- A snow blower's head and engine are carried on the front of a tracked mower by a stand with two upright sides. Design one side; both are alike.
- Datum: x forward from the stand's upright mounting plate, z up from the ground.
- Mounting plate: its face spans z 246 to 337. The side is joined to it.
- Engine platform: underside at z 468, from x 84 back to x -170, with a lip along its front edge that hangs to z 451.
- Head adapter: lies against the outer face, with M8 bolts at x 121 and z 218, 284 and 323.
- A cross web for the belt's idler meets the side at x 86, from z 300 to 448.
- Loads on the pair: 1,000 N rearward at ground level, and a 45 kg head centred 400 mm ahead, at 2 g.
- Snow and salt; 600 a year.

All the loads lie in the plane of the side, which suits a flat plate on edge. It is 5 mm S235, laser-cut with its bolt holes and welded to plate, web and platform.

The joint at the mounting plate, 81 mm high, takes the head's whole bending moment. One side takes half of each load: 500 N × 288 mm = 144 N m from the push and 177 N m from the head. On a section modulus of 5 × 81² / 6 = 5,470 mm³ that is 59 MPa.

In front, a column 50 mm wide carries the row of 9 mm holes for the adapter. It has a fourth hole at z 165, which is left free. The column runs down to z 112, so the adapter lies flat along it.

The top edge follows the platform's underside for 150 mm, and the plate is cut away between that arm and the mounting plate. The stand is powder-coated after welding.

The model, in build123d:

```python
"""Stand cheek."""

import cmath
import math
from functools import cache
from build123d import *

CLEAR = {3: 3.4, 4: 4.5, 5: 5.5, 6: 6.6, 8: 9, 10: 11}  # clearance holes
NOSE_X = -372
RAIL_Z = 333
CHANNEL_Z = 246
STAND_T = 4
CHEEK_T = 5
PLATFORM_Z = 472
PLATFORM_X = (-460, -206)
COLUMN_X = -497
COLUMN_HOLE_Z = (165, 218, 284, 323)
COLUMN_LOW = 112


def xy(point):
    return point.real, point.imag


def turns(points, closed):
    """Each corner of a polygon with the way into it and the angle that it turns to the left."""
    spots = [complex(*p[:2]) for p in points]
    for i, spot in enumerate(spots):
        before, after = spot - spots[i - 1], spots[(i + 1) % len(spots)] - spot
        if not closed and i in (0, len(spots) - 1):
            before = after = after if i == 0 else before
        yield spot, before / abs(before), cmath.phase(after / before), (*points[i], 0)[2]


def trace(points, closed=True):
    """Lines through the points; a third number rounds that corner."""
    edges, ends = [], []
    for spot, way, turn, r in turns(points, closed):
        start = spot - way * r * math.tan(abs(turn) / 2)
        centre = start + way * 1j * math.copysign(r, turn)
        ends.append([centre + (start - centre) * cmath.rect(1, turn * f) for f in (0, 0.5, 1)])
    for i, (start, middle, end) in enumerate(ends):
        if (closed or i) and abs(start - ends[i - 1][2]) > 1e-6:
            edges.append(Edge.make_line(xy(ends[i - 1][2]), xy(start)))
        if abs(end - start) > 1e-6:
            edges.append(Edge.make_three_point_arc(xy(start), xy(middle), xy(end)))
    return Wire(edges)


def contour(points):
    face = Face(trace(points))
    return face if face.normal_at().Z > 0 else -face


def holes(diameter, points):
    with Locations(*points):
        Circle(diameter / 2, mode=Mode.SUBTRACT)


def plate(thickness):
    """Extrudes the pending sketch evenly about its plane."""
    extrude(amount=thickness / 2, both=True)


STAND_FACE = NOSE_X - STAND_T


@cache
def make_stand_cheek():
    """About the column's foot, in line with its bolts: x 121 and z 112 in the brief. Here x runs to the rear and y up."""
    under, front = PLATFORM_Z - STAND_T, PLATFORM_X[0] + 2 * STAND_T + 2
    with BuildPart() as part:
        with BuildSketch():
            add(Pos(-COLUMN_X, -COLUMN_LOW) * contour([(COLUMN_X - 25, COLUMN_LOW, 3), (COLUMN_X + 25, COLUMN_LOW, 3), (COLUMN_X + 25, 200), (-447, 200, 4), (-447, CHANNEL_Z + 2, 8), (STAND_FACE, CHANNEL_Z + 2),
                                                       (STAND_FACE, RAIL_Z - 4), (-420, RAIL_Z + 6, 14), (-420, 405, 20), (-385, 440, 20), (-300, 446, 6), (-300, under), (front, under),
                                                       (front, 450), (COLUMN_X - 25, 450, 4)]))
            holes(CLEAR[8], [(0, z - COLUMN_LOW) for z in COLUMN_HOLE_Z])
        plate(CHEEK_T)
    return part.part


result = make_stand_cheek()
```
